Stacked incubators pass their weight down through a frame inside each cabinet. This part heads that frame on each side, and the next cabinet is pinned and bolted to it.

Datum: the cabinet's lower front edge at its middle; x sideways, y back, z up. Two 20 mm square uprights, cut to suit, support it at x 508, y 100 and 578. The roof sheet's underside is at z 528.8 and the side sheet's inner face at x 532.6. It meets the front frame at y 2.7 and a rear panel whose side edge lies at x 498, y 657 to 678.

At x 518 a locating pin's M6 end enters 6.8 mm at y 35, and an M6 bolt reaches in 11.7 mm at y 690. Two loaded cabinets above bring 750 N to each upright. Tilted 10 degrees, they push sideways with 520 N, perhaps all on the two front pins. Annual quantity is 1,200.

The next cabinet's uprights stand over these ones, so its weight passes straight through the bar and hardly bends it. The bar needs thread depth, so I saw it from 30 x 10 mm flat bar of S235, 712 mm long.

**Thickness.** Both M6 holes are tapped right through the 10 mm. The pin uses 6.8 mm of that and the bolt all of it. With 260 N on one pin, the hole bears 260 / (6 x 6.8) = 6 MPa.

**Width.** The inner edge lies at x 498, flush with the uprights and against the rear panel. The outer edge at x 528 leaves 7 mm of metal beside each hole and 4.6 mm to the side sheet.

**One bar for both sides.** The holes sit 5 mm off the middle. Since they go through, the same drawing turned over serves the other side.

Drilling and tapping come after welding, so that shrinkage can't shift the holes, and powder-coating last, with the threads plugged.

The model, in build123d:

```python
"""Top rail. Head of a welded side frame: the cabinet above is pinned and bolted to it.

The origin is the middle of the bar's width and thickness, at x 513 and z 523.8 in the cabinet; y is the cabinet's own.
"""

from build123d import *

DEPTH = 725
SKIN = 1.2
PAN = 1.5
FACE = SKIN + PAN
PIN_X = 518
PIN_Y = 35
BOLT_Y = DEPTH - PIN_Y
TOP_RAIL, TOP_RAIL_X, TOP_RAIL_Y = (30, 10), 513, (FACE, DEPTH - 10)
CUT = Mode.SUBTRACT


def across(axis, at):
    """A sketch plane square to an axis: X gives (y, z), Y gives (x, z), Z gives (x, y)."""
    return {"X": Plane.YZ.offset(at), "Y": Plane.XZ.offset(-at), "Z": Plane.XY.offset(at)}[axis]


def prism(sketch, axis, span, mode=Mode.ADD):
    faces = [across(axis, span[0]) * f for f in sketch.faces()]
    extrude(faces, span[1] - span[0], dir=[int(axis == a) for a in "XYZ"], mode=mode)


def block(xs, ys, zs, mode=Mode.ADD):
    with Locations(tuple(sum(v) / 2 for v in (xs, ys, zs))):
        Box(*(abs(b - a) for a, b in (xs, ys, zs)), mode=mode)


def rounds(d, points, axis, span, mode=Mode.ADD):
    with BuildSketch(mode=Mode.PRIVATE) as s, Locations(*points):
        Circle(d / 2)
    prism(s.sketch, axis, span, mode)


def holes(d, points, axis, span=(-1000, 1000)):
    rounds(d, points, axis, span, CUT)


TOP_RAIL_TAPS = [(PIN_X - TOP_RAIL_X, y) for y in (PIN_Y, BOLT_Y)]

with BuildPart() as p:
    block((-TOP_RAIL[0] / 2, TOP_RAIL[0] / 2), TOP_RAIL_Y, (-TOP_RAIL[1] / 2, TOP_RAIL[1] / 2))
    holes(6, TOP_RAIL_TAPS, "Z")

result = p.part
```
